The left arm of a reception robot keeps one pose: hanging from the shoulder, with the forearm raised forward. Its plastic covers need a core that plugs into the shoulder frame. Sizes are from the robot's centre plane and the shoulder's axis.
- Shoulder: a level square tube, 21 mm inside, that ends 84 out. Its rear wall has M5 clearance holes 26 and 42 out.
- Upper arm cover: 174 out; two 4.2 mm screws cross it sideways, 72 and 167 below the shoulder.
- Elbow: centre 174 out, 8.5 ahead, 260 below; its cover is 54 mm wide inside.
- Forearm: rises 18° forward from there. One 4.2 mm tapping screw enters from below at 108 from the elbow; where it faces the core, the hand's end wall begins at 150.5.
- Load: a guest's 50 N on the palm, square to it, 211 below the shoulder.
- 100 a year.

One tube with two bends, in planes square to each other, makes the whole arm without a weld. I take S235, 20 x 1.5 mm, zinc-plated.

The push on the palm runs back along the forearm, whose line passes 250 mm from the shoulder's axis. It gives 50 N x 250 mm = 12.5 N m at the top of the upper arm. With a section modulus of 375 mm³ that is 33 MPa, so the size follows from the fit in the 21 mm socket and not from strength.

The tube starts 14 mm from the centre plane, so 70 mm of it sits in the shoulder. Two 7 mm holes in its rear wall take M5 rivet nuts, whose screws draw it against the socket's wall.

Both bends have a radius of 40 mm, twice the diameter. At the elbow the tube cuts the corner and still stays inside the cover. It ends 150 mm beyond the elbow, just short of the hand's end wall. Cross holes of 4.5 mm pass the upper arm's screws, and a 3.3 mm hole takes the forearm's.

The model, in build123d:

```python
"""Left arm tube, where it stands in the robot: x from the centre plane, the left side negative, y forward, z up from the floor.
The shoulder's axis is at y = 22.5, z = 1132."""

import math
from functools import cache
from build123d import *

SPINE_Y = 22  # the tube's axis from the shoulder to the elbow's bend, 0.5 behind the shoulder's axis
ARM_X = 174
ELBOW_Y = 31
ELBOW_Z = 872
LEAN = 18
SHOULDER_Z = 1132
TUBE_D, TUBE_WALL, TUBE_BEND, TUBE_START, TUBE_END = 20, 1.5, 40, 14, 150
STUB_SCREWS = (26, 42)
ARM_SCREWS = (965, 1060)
FOREARM_SCREW = 108
RIVET_NUT_D = 7
X, Y, Z = Vector(1, 0, 0), Vector(0, 1, 0), Vector(0, 0, 1)
FORWARD = Vector(0, math.cos(math.radians(LEAN)), math.sin(math.radians(LEAN)))


def at(point, way=Z, x_dir=None):
    """A place whose z points that way."""
    way = Vector(way).normalized()
    return Plane(Vector(point), x_dir=x_dir or (X if abs(way.Z) > 0.99 else Z.cross(way)), z_dir=way).location


def rod(point, way, d, length):
    return Solid.make_cylinder(d / 2, length, Plane(at(point, way)))


TUBE_CORNER = Vector(ARM_X, SPINE_Y, ELBOW_Z - (ELBOW_Y - SPINE_Y) * math.tan(math.radians(LEAN)))
ELBOW = Vector(ARM_X, ELBOW_Y, ELBOW_Z)
TUBE_POINTS = [Vector(TUBE_START, SPINE_Y, SHOULDER_Z), Vector(ARM_X, SPINE_Y, SHOULDER_Z), TUBE_CORNER, ELBOW + FORWARD * TUBE_END]
UNDER = X.cross(FORWARD) * -1


def tube_holes():
    """Point on the tube's axis, direction, diameter, and whether both walls are drilled."""
    return ([(Vector(x, SPINE_Y, SHOULDER_Z), -Y, RIVET_NUT_D, False) for x in STUB_SCREWS] + [(Vector(ARM_X, SPINE_Y, z), X, 4.5, True) for z in ARM_SCREWS]
            + [(ELBOW + FORWARD * FOREARM_SCREW, UNDER, 3.3, False)])


@cache
def make_right_arm_tube():
    with BuildPart() as tube:
        with BuildLine():
            FilletPolyline(*TUBE_POINTS, radius=TUBE_BEND)
        with BuildSketch(at(TUBE_POINTS[0], X)):
            Circle(TUBE_D / 2)
            Circle(TUBE_D / 2 - TUBE_WALL, mode=Mode.SUBTRACT)
        sweep()
        add([rod(point + way * 12, -way, d, 24 if both else 12) for point, way, d, both in tube_holes()], mode=Mode.SUBTRACT)
    return tube.part


result = mirror(make_right_arm_tube(), Plane.YZ)
```
